The tower stands on the deck of a model submarine. It carries a hatch and steadies the mast and the aerial. It floods when the boat dives and must drain again, so it bears no water pressure, only knocks from hands.

Datum: the tower's centre on the deck. A raised ring on the deck, 43.8 mm outside and 3 mm high, places it; two gaps in the ring, 4 mm wide, fore and aft, let the water through. Mast and aerial socket are 4 mm rods, 26 mm aft and 13 mm to either side. The mast rises 57.5 mm above the deck, the socket 29.5 mm.

The hatch has a 43.8 mm spigot, 2 mm deep, a rim 48.6 mm across, and a 1.6 mm hole in its top that lets the air out. Its hinge tongue is 6 mm wide, on a 1.5 mm pin that lies 26 mm aft and 2.6 mm above the tower's top. Handrails pass 34 mm from the centre on both sides.

Quantity: 120 a year.

Resin, printed upright, gives this visible piece a smooth skin and lets hinge and ears grow in one with it.

The tube is 48 mm across with a 2 mm wall, so its 44 mm bore fits both the deck's ring and the hatch's spigot. It is 22.5 mm high. That supports the mast well above the deck and leaves 7 mm of the aerial socket free.

A 3 mm flange at the top, 54.6 mm across, reaches out in two ears with 4.2 mm holes for mast and socket. Two hinge lugs, 2 mm thick, stand 6.4 mm apart for the 6 mm tongue.

The foot flares with a 2.5 mm radius. A radius that ran out to nothing would leave a feather edge, so it ends on a lip about 0.65 mm thick. Two 3 mm openings, fore and aft, lie right on the deck, so the last water drains.

The part in CadQuery (millimetres):

```python
"""Tower. Its origin is the middle of its top."""

from math import sqrt
import cadquery as cq

GLUE = 0.1  # bond line
SIDES = (-1, 1)  # starboard, port
DECK_Z = 56.5
TOWER_X, TOWER_Z, TOWER_R, TOWER_WALL = 152, 79, 24, 2
TOWER_BLEND = 2.5
TOWER_LIP = 0.6  # the tower's blend ends on a lip as thick as resin needs
FLANGE_R = 27.3
FLANGE_T = 3
LIMBER_D = 3  # the tower floods and drains at its foot
HINGE_PIN = (1.5, 12)  # diameter, length
HATCH_HINGE = (-26, 2.6)  # from the tower's centre and top
MAST_X = 126
MAST_Y = 13
MAST_D = 4
MAST_HOLES = [(MAST_X, side * MAST_Y) for side in SIDES]

height, ears = TOWER_Z - DECK_Z, [(x - TOWER_X, y) for x, y in MAST_HOLES]

flange = (
    cq.Workplane("XY")
    .circle(FLANGE_R)
    .extrude(-FLANGE_T)
    .pushPoints(ears)  # these steady the mast and the aerial
    .circle(MAST_D / 2 + 1.8)
    .extrude(-FLANGE_T)
    .edges("|Z and (not >X)")
    .fillet(2)
    .faces("|Z")
    .edges()
    .fillet(0.8)
)

foot_r = TOWER_R + TOWER_BLEND - 0.5
blend_top = TOWER_BLEND + TOWER_LIP - height
wall = (
    cq.Workplane("XZ")
    .moveTo(0, 0)
    .lineTo(TOWER_R, 0)
    .lineTo(TOWER_R, blend_top)
    .tangentArcPoint((foot_r, blend_top - sqrt(TOWER_BLEND**2 - 0.5**2)), relative=False)  # its foot
    .lineTo(foot_r, -height)
    .lineTo(0, -height)
    .close()
    .revolve(360, (0, 0, 0), (0, 1, 0))
)

tower = (
    flange.union(wall)
    .pushPoints([(0, 0)])
    .hole(2 * (TOWER_R - TOWER_WALL), height)
    .pushPoints(ears)
    .hole(MAST_D + 2 * GLUE, FLANGE_T)
)

hinge_x, hinge_z = HATCH_HINGE
for side in SIDES:  # the hatch's hinge
    lug = (
        cq.Workplane("XZ", origin=(0, side * 4.2, 0))
        .moveTo(hinge_x, hinge_z)
        .circle(2.2)
        .extrude(1, both=True)
        .moveTo(hinge_x + 0.5, hinge_z - 2)
        .rect(2.4, 4)
        .extrude(1, both=True)
        .moveTo(hinge_x, hinge_z)
        .circle(HINGE_PIN[0] / 2 + GLUE)
        .cutThruAll()
    )
    tower = tower.union(lug)

limbers = (
    cq.Workplane("YZ")
    .moveTo(0, 1 - height)
    .circle(LIMBER_D / 2)
    .extrude(FLANGE_R, both=True)
)

result = tower.cut(limbers)
```
